A hydraulic damper swings between the two cheeks of a prosthetic knee's frame. Each side needs a pivot that can be fitted from outside after the damper is in place.

Distances from the middle plane, along the pivot's axis:

- Damper body, 7075 aluminium: a round boss, 18 mm across, whose face is at 20.4 mm. Oil passages take up the middle, out to 4.5 mm. From 4.5 mm below the pivot's axis downward, a wide bore reaches out to 10 mm.
- Frame: a PTFE-lined bush with 12 mm bore, from 20.6 to 32.6 mm. The pivot turns in it.
- The outer end is visible and should finish near the bush's end.
- Load: 4.6 kN on each side, across the axis; the damper rocks about 4° at every step, and 15° over the knee's full bend.
- Sweat and rain reach the outer end.
- 3,000 a year, two in each leg.

A thread is a poor thing to bend, so the load goes through a plain journal and the thread only clamps. The journal is 11.98 mm thick and runs from 33 mm in to 12.4 mm, which seats it 8 mm deep in the damper's boss.

The bush's middle is 6.2 mm outside the boss face. There the journal sees 4.6 kN x 6.2 mm = 29 N m, or 170 MPa, and presses on the bush with 4,600 / (12 x 12) = 32 MPa. Tempered 420 stainless carries this, takes a ground surface for the lining and resists sweat.

Beyond the shoulder comes an M6 x 0.75 thread with a relief groove. It ends at 6.8 mm, clear of the oil passages, and is thin enough to pass 1.5 mm above the wide bore. Nothing is wider than the journal, so the screw passes in through the bush; a 4 mm hex socket in its end drives it. Tightness alone could let it unscrew, for the bush drags it to and fro at every step, and a pivot that backs out would let the damper go under the wearer. So the thread is cleaned and goes in with medium-strength thread locker. Locker sets slowly on stainless steel, so an activator goes on first. Journal and thread are turned in one chucking, which keeps them in line.

CAD program (CadQuery, mm):

```python
"""Pivot screw. A shoulder screw. Its journal sits 8 mm deep in the trunnion, so the thread only clamps. Thread locker, with activator, holds it."""

import math

import cadquery as cq

PIVOT_D = 12
PIVOT_TOP = 33
PIVOT_SHOULDER = 12.4
PIVOT_TIP = 6.8
PIVOT_THREAD = 6
PIVOT_RELIEF = 1.1

d = PIVOT_D - 0.02
lead = (d - PIVOT_D) / 2 + 0.25

r, neck = PIVOT_THREAD / 2, PIVOT_SHOULDER - PIVOT_RELIEF
screw = (
    cq.Workplane("XZ")
    .polyline([
        (0, PIVOT_TIP),
        (r - 0.55, PIVOT_TIP),
        (r, PIVOT_TIP + 0.55),
        (r, neck),
        (r - 0.55, neck),
        (r - 0.55, PIVOT_SHOULDER),
        (d / 2 - lead, PIVOT_SHOULDER),
        (d / 2, PIVOT_SHOULDER + lead),
        (d / 2, PIVOT_TOP - lead),
        (d / 2 - lead, PIVOT_TOP),
        (0, PIVOT_TOP),
    ])
    .close()
    .revolve(360, (0, 0), (0, 1))
)

# A key socket, 4 mm across flats
top = cq.Workplane("XY", origin=(0, 0, PIVOT_TOP))
screw = screw.cut(top.polygon(6, 4 / math.cos(math.radians(30))).extrude(-3.5))
screw = screw.cut(cq.Workplane("XY", origin=(0, 0, PIVOT_TOP - 4.5)).circle(4 / 2).extrude(4.5))

result = screw
```
